- Earths a steel switch box to the painted steel busway duct it plugs onto. It should touch before the live jaws do.
- Mounting: two M5 studs on bare steel on the box's back, level, 16 mm apart.
- Duct's flat underside: 34 mm above the studs, from 8 to 78 mm behind the back. It must be scraped through its paint.
- In between lies a steel shelf, its underside 16.25 mm above the studs, reaching 57 mm back. The spring has to pass below it and round its edge.
- An 8 mm screw head sits 13 mm beyond the second stud and 8 mm higher.
- The box swings in on top hooks. The upper jaw meets its bar about 14° before upright; jaws reach 41 mm back.
- Indoor use, 3,000 a year.

Contact through paint needs a sharp point and steady pressure, so this is a leaf spring with an upturned prong. Phosphor bronze, 2 mm thick and spring hard, conducts, does not rust and bends without cracking at a 4 mm inner radius. It is laser cut, bent and tin plated.

The prong ends 67 mm behind the back and is pressed down about 4 mm. The leaf tapers from 30 mm at the root to 8 mm, so bending stress stays nearly even. Treated as a triangular leaf it gives 4 x 110,000 x 30 x 2³ / (6 x 65³) = 64 N, and 6 x 64 x 65 / (30 x 2²) = 208 MPa. The upright's give lowers both a little.

Chamfers leave a point 1 mm wide to cut the paint. The straight edge passes the screw head by 2 mm, and the leaf runs 0.75 mm under the shelf.

Earth first is not met: the prong touches only about 8° before upright, after the upper jaw. It must be reshaped before release.

The part in OpenSCAD (millimetres):

```openscad
// Earth spring. Bolted to bare steel.
// y = 0 is the box's back, with y towards the duct; z points up, and the studs lie at z = 13.

$fn = 96;
eps = 0.01;

PLATE = 3;  // only sets the length of the hole cutters; the spring's sheet is PRONG_T thick
M5_HOLE = 5.5;
SHELF_Z = 30;
PRONG_X = 49;
PRONG_W = 8;
PRONG_T = 2;
PRONG_ROOT = 30;
PRONG_STUDS = [[34, 13], [50, 13]];
PRONG_CHAMFER = 3.5;

back = PRONG_T / 2;
level = SHELF_Z - 2.5;
left = PRONG_X + PRONG_W - PRONG_ROOT;
tip = [67, SHELF_Z + 21];
bend = [59.5, level];
lean = atan2(tip.x - bend.x, tip.y - bend.y);  // prong, from upright

function unit(angle) = [cos(angle), sin(angle)];
function normal_angle(a, b) = atan2(b.y - a.y, b.x - a.x) + 90;
function reversed(list) = [for (i = [len(list) - 1 : -1 : 0]) list[i]];

// One side of a bent sheet, at a distance from its centre line
function side(points, radius, distance) =
    let (last = len(points) - 1, steps = $fn / 4)
    [
        points[0] + distance * unit(normal_angle(points[0], points[1])),
        for (i = [1 : last - 1])
            let (
                a = normal_angle(points[i - 1], points[i]),
                b = normal_angle(points[i], points[i + 1]),
                turn = sign(b - a),
                centre = points[i] + turn * radius * (unit(a) + unit(b)) / (1 + unit(a) * unit(b))
            )
            for (j = [0 : steps])
                centre + (distance - turn * radius) * unit(a + (b - a) * j / steps),
        points[last] + distance * unit(normal_angle(points[last - 1], points[last]))
    ];

// Sheet bent along a centre line; radius: the inner one of all bends
module strip(points, thickness, width, radius) {
    middle = radius + thickness / 2;
    linear_extrude(width)
        polygon(concat(
            side(points, middle, -thickness / 2),
            reversed(side(points, middle, thickness / 2))
        ));
}

// Holes through the upright sheet at the back
module pierce(points, d) {
    for (point = points)
        translate([point.x, 0, point.y])
            rotate([90, 0, 0])
                cylinder(d = d, h = 2 * PLATE + 1, center = true);
}

// Cuts both corners off the prong's tip
module tip_chamfers() {
    half = PRONG_W / 2;
    translate([PRONG_X + half, tip.x, tip.y])
        rotate([-lean, 0, 0])
            for (m = [0, 1])
                mirror([m, 0, 0])
                    rotate([90, 0, 0])
                        linear_extrude(2 * PRONG_T, center = true)
                            polygon([
                                [half - PRONG_CHAMFER - eps, eps],
                                [half + eps, -PRONG_CHAMFER - eps],
                                [half + eps, eps]
                            ]);
}

difference() {
    translate([left, 0, 0])
        rotate([90, 0, 90])
            strip([[back, 5], [back, level], bend, tip], PRONG_T, PRONG_ROOT, 2 * PRONG_T);

    // taper from the root to the prong
    linear_extrude(2 * SHELF_Z)
        polygon([[left, 10], [PRONG_X, 50], [PRONG_X, 70], [left - 1, 70], [left - 1, 10]]);

    tip_chamfers();
    pierce(PRONG_STUDS, M5_HOLE);
}
```
